A 51 mm piston with a soft-faced seal runs 75 mm each way from the middle of this tube, in a servo cylinder that works at 210 bar and sees 250 bar in peaks. Two heads receive its ends in 66 mm bores; their faces stand 90 mm apart and their bore floors 182 mm apart, and four tie rods clamp the tube between those floors with 100 kN. Oil enters from an 8 mm port in each head, 72 mm from the middle, and must reach the chamber however the tube is turned. The seal's outer edge reaches 77 mm from the middle. The piston passes over the oil entries at each assembly, and its seal must survive that. Plan for 60 tubes a year.

The tube is a pressure vessel, a running surface and a strut at once. I turn it from 42CrMo4 tube and hone the 51 mm bore right through. It is 182 mm long, 68 mm outside between the heads and 65.95 mm on its spigots.

A wide groove round each spigot, from 66 to 87.5 mm, catches the head's port at any angle. Four 5 mm holes lead from it into the chamber at 84.5 mm.

There the bore is relieved to 53 mm, with a ramp from 78.5 to 81.5 mm. The seal at 77 mm always runs on honed bore, and at assembly it slides up the ramp without touching a hole's edge.

A second groove, nearer the middle, holds an O-ring and its back-up ring. The weakest section is at the feed holes: 100 kN on about 636 mm² is 157 MPa of compression. At the O-ring groove, 250 bar gives about 130 MPa of hoop stress at the bore, by the thick-wall formula. The feed groove leaves only 5 mm of wall: with the piston at that end, the other chamber's 250 bar acts inside it, and gives about 141 MPa if no pressure is counted outside.

The model, in CadQuery:

```python
"""Cylinder barrel."""

import cadquery as cq

STROKE, CUSHION_L = 150, 24  # from stop to stop; the cushions throttle the last 24 at each end, which leaves 102 for fast work
LEAD_IN = 0.5
FIT = 0.05
BORE = 51
PISTON_L = 80
BARREL_D, BARREL_SEEN, BARREL_L = 68, 90, STROKE + PISTON_L - 2 * CUSHION_L
BARREL_SPIGOT, BARREL_RING_AT, FEED_GROOVE, FEED_HOLE = 66, 55, (61, 66, 87.5), (5, 84.5)
BARREL_RELIEF = (53, 78.5, 81.5)  # the bore widens beyond the last place of the piston's seal, which so goes in clear of the feed holes; the two ends of its ramp
RING_DEPTH = 2
RING_WIDTH = 3.4
BACKUP_T = 1.3  # every O-ring on a working chamber is of 90 Shore A, and has a back-up ring on its dry side
BOTH = (1, -1)


def turned_section(points):
    """A closed outline of (radius, z), revolved about Z."""
    return cq.Workplane("XZ").polyline(points).close().revolve(360, (0, 0), (0, 1))


def groove(d_from, d_to, z_from, z_to):
    return turned_section([(d_from / 2, z_from), (d_to / 2, z_from), (d_to / 2, z_to), (d_from / 2, z_to)])


BARREL_END = [((BARREL_SPIGOT - FIT) / 2 - 1, BARREL_L / 2), ((BARREL_SPIGOT - FIT) / 2, BARREL_L / 2 - 1), ((BARREL_SPIGOT - FIT) / 2, BARREL_SEEN / 2 - 1), (BARREL_D / 2, BARREL_SEEN / 2 - 2)]
BARREL_MOUTH = [(BARREL_RELIEF[0] / 2 + LEAD_IN, BARREL_L / 2), (BARREL_RELIEF[0] / 2, BARREL_L / 2 - 1), (BARREL_RELIEF[0] / 2, BARREL_RELIEF[2]), (BORE / 2, BARREL_RELIEF[1])]
BARREL_RING = (BARREL_SPIGOT - 2 * RING_DEPTH, BARREL_RING_AT - RING_WIDTH / 2 - BACKUP_T, BARREL_RING_AT + RING_WIDTH / 2)
BARREL_GROOVES = [FEED_GROOVE, BARREL_RING]


def barrel_holes(plane):
    """Holes at each end lead from the feed groove into the relief of the bore, in opposite pairs."""
    return (
        cq.Workplane(plane)
        .pushPoints([(0, s * FEED_HOLE[1]) for s in BOTH])
        .circle(FEED_HOLE[0] / 2)
        .extrude(FEED_GROOVE[0] / 2 + 1, both=True)
    )


barrel = turned_section([(BORE / 2, 0), *BARREL_MOUTH[::-1], *BARREL_END, (BARREL_D / 2, 0)])
for root, z_from, z_to in BARREL_GROOVES:
    barrel = barrel.cut(groove(root, BARREL_D, z_from, z_to))
barrel = barrel.mirror("XY", union=True)
barrel = barrel.cut(barrel_holes("YZ")).cut(barrel_holes("XZ"))

result = barrel
```
